Once a coil lies in its lined stator slot, the slot's open side has to be closed, so that no wire can spring out toward the rotor or touch the tooth tips.

- Measured from the motor's axis, the lining's two legs begin at radius 23.55 mm, where they stand 3.8 mm apart. At 27 mm they are 5.1 mm apart.
- Just inside that radius is the slot's mouth, 2 mm wide, and then the turning rotor.
- The lining is 78 mm long and stands 3 mm out of the iron at each end.
- The piece is pushed in from one end, over the wires.
- 325 V in service, 1,500 V in test; class F; varnished afterwards.
- 72,000 a year, 18 to a motor.

A flat strip would close the mouth but leave a seam at each edge, where a wire lies close to the tooth tip. So I make a cap with two legs that go down inside the lining. They lap it by 3.5 mm on each side, and any leakage has to creep along that lap before it reaches iron.

The cap is 3.8 mm wide over a 2 mm mouth, so it can't be pushed through toward the rotor. The legs follow the slot's flanks and spread as they go down, which also keeps the piece from lifting. Outer corners are rounded to 0.5 mm.

It is as long as the lining, 78 mm, so the wires are covered until they leave it.

DMD, a class F laminate of PET film between two polyester fleeces, 0.25 mm thick, is stiff enough to push in from the end once creased. Blanks are cut on a steel-rule die and creased over a hot former.

CAD program (CadQuery, mm):

```python
"""Slot wedge. A cap of creased film over the coil, whose legs lie inside the liner's."""

import math
import cadquery as cq

SLOTS = 18
SHEET_T = 0.5
SHEETS = 144
STACK_L = SHEETS * SHEET_T
TOOTH_W = 3.8
SLOT_X0 = 23.5
FILM_T, LINER_PLAY, CUFF = 0.25, 0.05, 3  # liners, wedges and phase separators are of one film; the play fills with varnish
WEDGE_LAP, WEDGE_R = 3.5, 0.5  # the wedge's legs lap the liner's
SLOT_PITCH = 360 / SLOTS


def slot_half(x, inset=0):
    """Half the width of the slot on the x axis, between two parallel-sided teeth."""
    half = math.radians(SLOT_PITCH / 2)
    return x * math.tan(half) - (TOOTH_W / 2 + inset) / math.cos(half)


LINER_X, COIL_INSET, LINER_L = SLOT_X0 + LINER_PLAY, LINER_PLAY + FILM_T, STACK_L + 2 * CUFF
LAP_X = LINER_X + WEDGE_LAP


def wedge_outline(depth, end):
    """The top of the lined slot as far as x = end, that deep under the wedge's outer face."""
    start, inset = LINER_X + depth, COIL_INSET + depth
    y0, y1 = slot_half(start, inset), slot_half(end, inset)
    return (
        cq.Sketch()
        .polygon([(start, -y0), (end, -y1), (end, y1), (start, y0), (start, -y0)])
        .vertices("<X")
        .fillet(WEDGE_R - depth)
        .reset()
    )


base = cq.Workplane("XY", origin=(0, 0, -LINER_L / 2))
inside = base.placeSketch(wedge_outline(FILM_T, LAP_X + 1)).extrude(LINER_L, combine=False)
wedge = base.placeSketch(wedge_outline(0, LAP_X)).extrude(LINER_L, combine=False).cut(inside)

result = wedge
```
